- Front or back skin of the upright frame that carries a robot's screen head. Two to a frame, 1,000 a year.
- Datum: foot of the frame, on the centre line. It stands on a base 360 mm wide, and the head bolts on 585 mm up.
- The two skins are 30 mm apart over their outsides. Steel strips 1.5 mm thick are welded between them along every edge but the foot. 
- A deck in front of the frame has its top at 27 mm. Side plates hold the frame up to a height of 80 mm.
- Three cables climb the middle, through a rubber grommet at deck height. It is 21.6 mm across, and their plugs pass its 16 mm bore.
- Someone may push the head fore or aft with 100 N, 646 mm up.
- At most 1 kg each. Disinfectant mist.

A plain 360 × 585 face in 1.5 mm steel weighs 2.5 kg, far over the limit. Two tall windows bring it down to 0.84 kg and leave three posts that the strips close into boxes.

The push gives 100 × (646 − 80) = 57 N m where the side plates let go. The two outer posts alone, 35 × 30 boxes, have a section modulus of 3,500 mm³, so they see 16 MPa. The middle post is 25 wide. With its strips that leaves 22 mm inside, just enough for the grommet, and so for the plugs.

Laser-cut DC01 welds cleanly and takes powder coat against the mist. The shoulders have a radius of 30 and the windows' upper corners 12, so the outer strip and the one over each window can each be rolled in one piece. The windows end square at 27 mm, level with the deck. The face is symmetrical, so one blank serves front and back.

The part in OpenSCAD (millimetres):

```openscad
// Frame face. The frame's pieces have their origin under the middle post.

$fn = 96;

SHEET = 1.5;
WIDTH = 360;
Y_SIDE = WIDTH / 2;
Z_TOP = 350;
DECK_H = 27;
FRAME_TOP = 935;
POST_W = 35;
MID_POST_W = 25;
SHOULDER_R = 30;
WINDOW_R = 12;
FRAME_H = FRAME_TOP - Z_TOP;

WINDOW_Y = [MID_POST_W / 2, Y_SIDE - POST_W];
WINDOW_TOP = FRAME_H - POST_W;

// A rectangle between two corners, its upper corners rounded by r.
module outline(low, high, r) {
    hull() {
        translate(low)
            square([high.x - low.x, high.y - low.y - r]);
        for (u = [low.x + r, high.x - r])
            translate([u, high.y - r])
                circle(r);
    }
}

// y and z; the sheet's thickness is along x
rotate([90, 0, 90])
    linear_extrude(SHEET)
        difference() {
            outline([-Y_SIDE, 0], [Y_SIDE, FRAME_H], SHOULDER_R);
            for (v = [0, -(WINDOW_Y[0] + WINDOW_Y[1])])
                translate([v, 0])
                    outline([WINDOW_Y[0], DECK_H], [WINDOW_Y[1], WINDOW_TOP], WINDOW_R);
        }
```
